T-shaped body of a robot's wrist joint. Datum: barrel axis and front face, in mm.

- Gear, Ø110, and the motor's flange behind it, Ø110 × 5, seat 46 deep together, with twelve M4 on a 102 circle, the first 15° from the branch; the screw heads need Ø111 down to 20. A seal, Ø113 × 5, closes the front.
- Motor, Ø88, passes on behind the gear; circuit board, Ø88, at 132.
- Rear end at 145: cap Ø118, spigot Ø110 × 14, six M3 5 from the end, at 40°, 90° and every 60° on from the branch, anticlockwise seen from the front.
- Side branch: axis at 84, mouth 81 from the barrel axis. It takes a spigot Ø96 × 15 with eight M4 threads 7.5 in from the mouth, evenly spaced from 22.5°, and two Ø5 pins at 0° and 135° that set the angle; here 0° points to the barrel's front, and angles run clockwise as one looks into the mouth. A rubber band, 14 wide on Ø105, covers the screws.
- Wires with plugs pass from barrel to branch.
- Torque: 204 Nm peak. IP54. 600 a year.

Two crossing tubes with a passage between them are awkward to mill but natural to cast. At 600 a year that means sand casting in A356 over one core, with only the three mouths machined.

The cast wall is 6 mm. Behind the gear's seat stands a ring 10 mm thick, which takes the twelve M4 threads and lets the motor through at Ø92. A window of Ø64 joins barrel and branch for the wires, and a 4 mm blend eases the outer corner.

The branch is bored to Ø96, with two slots of 5.04 mm for the pins. Its thinnest ring is 4.5 mm, less the countersunk holes. In bending, 204 Nm over about 26,000 mm³ gives 8 MPa.

At the front seal only 2.5 mm of wall remains, in a place that carries no gear load. Two notches at the rear end take a lever to lift the cap. They lie at 120° and 300°, midway between screws; at 90° and 270° they would cut 0.8 mm into the countersinks of two of the cap's screws.

The model, in FreeCAD:

```python
"""Wrist housing."""

import FreeCAD as App
import Part
from FreeCAD import Vector

GAP = 1                                 # between a housing's nose and the link that it turns
CLEAR = {3: 3.4, 4: 4.5, 5: 5.5, 6: 6.6, 8: 9, 10: 11, 12: 13.5}
FLAT_HEAD = {3: 6.72, 4: 8.96, 5: 11.2, 6: 13.44, 8: 17.92}       # ISO 10642
SUNK = 0.4                              # countersunk heads lie this far under the face
LEAD_IN = 0.5


class SMALL:
    """One size of joint. Its z is the axis, 0 at the housing's nose and positive toward the output. All of it is inside"""
    gear_d = 110            # outer ring of the crossed roller bearing
    count = 8               # radial screws of a link
    ring_count = 12         # the gear's own bolt circles
    ring_pcd = 102
    ring_screw = (4, 35)    # thread, length
    link_screw = (4, 10)
    collar = 6              # lengths along the axis, from the nose inward
    spline = 14
    race = 18
    brim = 3
    flange = 5
    seat = 10
    spigot_d = 96
    spigot = 15
    stub_d = 108
    case_d = 88

    z_spline = -collar
    z_race = z_spline - spline
    z_brim = z_race - race
    z_flange = z_brim - brim
    z_seat = z_flange - flange
    z_link = GAP + spigot / 2


SEAL_W = 5
SEAL_STEP = 3
HEAD_ROOM = 1
KEY_WAY = (5.04, 8)
BAND_T = 1.5


class WRIST:
    """A T-shaped housing: the barrel lies along -z from its nose, the stub points to +x."""
    size = SMALL
    nose_d = 118
    rear_d = 118
    length = 145
    centre = 84             # nose to the stub's axis
    stub = 81               # barrel's axis to the stub's mouth
    root_d = 108            # the stub where it leaves the barrel
    floor_r = 59            # the barrel's wall inside the stub
    wall = 6
    blend = 4

    rear_bore = rear_d - 2 * (wall - 2)


CAP_SPIGOT = 14
CAP_SCREW_IN = 5
CAP_SCREWS = 6
CAP_CLOCK, PRY_NOTCH = 10, (8, 2)       # one screw stands off its place, so a cap fits one way; two notches take a lever


def move(x, y, z):
    return App.Placement(Vector(x, y, z), App.Rotation())


def spin(angle):
    return App.Placement(Vector(0, 0, 0), App.Rotation(Vector(0, 0, 1), angle))


def revolved(profile):
    """Revolves (diameter, z) corners about z."""
    points = [Vector(d / 2, 0, z) for d, z in profile]
    face = Part.Face(Part.makePolygon(points + points[:1]))
    return face.revolve(Vector(0, 0, 0), Vector(0, 0, 1), 360)


def ring(outer, inner, top, bottom):
    return [(inner, top), (outer, top), (outer, bottom), (inner, bottom)]


UP = App.Placement()
RIGHT = App.Placement(Vector(0, 0, 0), App.Rotation(Vector(0, 1, 0), 90))
LEFT = App.Placement(Vector(0, 0, 0), App.Rotation(Vector(0, 1, 0), -90))


def bolt_circle(pcd, count, z, start=0):
    """Places of holes: each has its z out of the face."""
    return [spin(start + 360 * k / count) * move(pcd / 2, 0, z) for k in range(count)]


def radial(d, count, z):
    return [spin(360 * (k + 0.5) / count) * move(d / 2, 0, z) * RIGHT * spin(45) for k in range(count)]


def cut(shape, places, profile):
    tool = revolved(profile)
    return shape.cut([tool.transformed(place.toMatrix()) for place in places])


def drill(shape, places, d, depth):
    return cut(shape, places, [(0, 0.5), (d, 0.5), (d, -depth), (0, -depth)])


def countersink(shape, places, m, depth):
    d = FLAT_HEAD[m] + 2 * SUNK
    return cut(shape, places, [(0, 0.3), (d, 0.3), (d, 0), (CLEAR[m], (CLEAR[m] - d) / 2), (CLEAR[m], -depth), (0, -depth)])


def ring_holes(j, z):
    return bolt_circle(j.ring_pcd, j.ring_count, z, start=180 / j.ring_count)


def link_holes(j):
    """Radial screws of a socket, in the frame of the joint whose spigot enters it."""
    return radial(j.stub_d - 2 * BAND_T, j.count, j.z_link)


def key_angles(j):
    return 0, 180 - 360 / j.count


def mouth(h):
    """Frame of the joint or collar whose spigot enters this housing's stub."""
    return move(h.stub + GAP, 0, -h.centre) * LEFT


def stub_holes(h):
    return [mouth(h) * p for p in link_holes(h.size)]


def cap_holes(h):
    first, *others = radial(h.rear_d, CAP_SCREWS, CAP_SCREW_IN - h.length)
    return [spin(CAP_CLOCK) * first, *others]


def housing_skin(h):
    """Barrel and stub with the blend between them"""
    barrel = Part.makeCylinder(h.nose_d / 2, h.length, Vector(0, 0, -h.length))
    stub = Part.makeCylinder(h.root_d / 2, h.stub, Vector(0, 0, -h.centre), Vector(1, 0, 0))
    skin = barrel.fuse(stub)
    return skin.makeFillet(h.blend, [e for e in skin.Edges if not isinstance(e.Curve, (Part.Line, Part.Circle))])


def housing_room(h, past=1):
    """What the core leaves open: the ring that the gear is bolted to, the motor's room, the stub and the cable window"""
    j = h.size
    z_ring, inner = j.z_seat - j.seat, j.spigot_d - 4
    low = h.centre + inner / 2 - 8
    motor = Part.makeCylinder(h.rear_d / 2 - h.wall, h.length + past + z_ring, Vector(0, 0, -h.length - past))
    bore = Part.makeCylinder(j.case_d / 2 + 2, past + 1 - z_ring, Vector(0, 0, z_ring - 1))
    pocket = Part.makeCylinder(inner / 2, h.stub - 20 - GAP + past, Vector(0, 0, GAP - past)).transformed(mouth(h).toMatrix())
    pocket = pocket.cut(Part.makeCylinder(h.floor_r, h.length, Vector(0, 0, -h.length)))
    window = Part.makeCylinder((low + z_ring - 2) / 2, h.floor_r - j.case_d / 2 + 17,
                               Vector(j.case_d / 2 - 15, 0, (z_ring - 2 - low) / 2), Vector(1, 0, 0))
    return motor.fuse([bore, pocket, window])


def socket_cuts(shape, j, place):
    """The bore that takes a spigot, and the rebate for the band over its screws."""
    deep = GAP + j.spigot + 0.5
    shape = cut(shape, [place], [(0, GAP), (j.spigot_d + 2 * LEAD_IN, GAP), (j.spigot_d, GAP + LEAD_IN), (j.spigot_d, deep), (0, deep)])
    shape = cut(shape, [place], ring(j.stub_d + 38, j.stub_d - 2 * BAND_T, GAP + j.spigot - 1, GAP))
    return key_ways(shape, j, place)


def key_ways(shape, j, place):
    width, length = KEY_WAY
    key = Part.makeBox((j.stub_d - j.spigot_d) / 2 + 1, width, length, Vector(j.spigot_d / 2 - 1, -width / 2, GAP))
    return shape.cut([key.transformed((place * spin(angle)).toMatrix()) for angle in key_angles(j)])


def gear_bores(j):
    """Diameter and floor of the nose seal's seat, of the room round the screws' heads and of the gear's seat."""
    return (j.gear_d + SEAL_STEP, -SEAL_W - LEAD_IN), (j.gear_d + HEAD_ROOM, j.z_race), (j.gear_d, j.z_seat)


h = WRIST

j = h.size
casting = housing_skin(h).cut(housing_room(h))
(seal, z_seal), (heads, z_heads), (gear, z_gear) = gear_bores(j)
casting = cut(casting, [UP], [(0, 0), (seal + 2 * LEAD_IN, 0), (seal, -LEAD_IN), (seal, z_seal), (heads, z_seal), (heads, z_heads), (gear, z_heads), (gear, z_gear), (0, z_gear)])
notch = Part.makeBox(PRY_NOTCH[0], h.rear_d + 2, PRY_NOTCH[1], Vector(-PRY_NOTCH[0] / 2, -h.rear_d / 2 - 1, -h.length))
casting = casting.cut(notch.transformed(spin(180 / CAP_SCREWS).toMatrix()))      # midway between cap screws
casting = cut(casting, [move(0, 0, -h.length)], [(0, 0), (h.rear_bore + 2 * LEAD_IN, 0), (h.rear_bore, LEAD_IN), (h.rear_bore, CAP_SPIGOT + 1), (0, CAP_SPIGOT + 1)])
casting = socket_cuts(casting, j, mouth(h))
casting = drill(casting, ring_holes(j, j.z_seat), j.ring_screw[0], j.seat + 0.5)
casting = countersink(casting, stub_holes(h), j.link_screw[0], (j.stub_d - j.spigot_d) / 2)
casting = countersink(casting, cap_holes(h), 3, h.wall)

result = casting
Part.show(result)
```
